- Goes between a robot vacuum's suction fan and the plastic floor it is screwed to, so that the fan's feet cannot buzz on the floor.
- The fan weighs 170 g and spins at 80,000 rpm.
- It stands on two feet, each 11 x 6 mm, 24 mm apart along their length, with an M3 screw up through the middle of each.
- Round each screw the floor has a collar 5.6 mm across and 2 mm high. When tightened, the feet rest on the collars.
- Warm, dry air; the part is never replaced.
- Yearly need: 200,000, one per robot.
- Line staff drop it in by hand, and it should not be possible to fit it wrongly.

The collars set the height, so the screws cannot crush the pad. They can crush the collars, which are ABS with 17 mm² round a 3.2 mm hole. Tightened by 0.2 N m beyond its running torque, an M3 screw pulls with about 330 N and presses its collar with 20 MPa, half of what ABS bears; 0.5 N m would be too much. What remains is a 2 mm space under each foot, which the pad must fill under pressure. Sheet 2.5 mm thick is squeezed by 0.5 mm, a fifth of its thickness, and keeps pressing on the feet. The collars still pass some vibration to the floor; the pad damps the feet but does not isolate the fan.

EPDM suits the warm air and keeps its spring.

Both feet share one piece, a strip with round ends, 38 mm long and 14 mm wide. It reaches past the feet on every side, so a small error in placing does no harm. Two holes of 5.8 mm drop over the 5.6 mm collars and locate it. It is the same either way up and either way round.

A flat outline with two holes is one stroke on a steel-rule die.

CAD program (OpenSCAD, mm):

```openscad
// Fan pad. Squeezed to 2 mm, where the fan's feet meet their collars.

$fn = 96;

WALL = 2.2;
FLOOR_Z = 22;
FLOOR_TOP = FLOOR_Z + WALL;
FAN_FEET = [[-36, 82], [-12, 82]];
PAD_WIDTH = 14;
PAD_HEIGHT = 2.5;
HOLE_D = 5.8;
eps = 0.01;

module discs(places, d) {
    for (at = places)
        translate(at) circle(d = d);
}

module slot(a, b, width) {
    hull() discs([a, b], width);
}

difference() {
    translate([0, 0, FLOOR_TOP])
        linear_extrude(PAD_HEIGHT)
            slot(FAN_FEET[0], FAN_FEET[1], PAD_WIDTH);

    translate([0, 0, FLOOR_TOP - eps])
        linear_extrude(PAD_HEIGHT + 2 * eps)
            discs(FAN_FEET, HOLE_D);
}
```
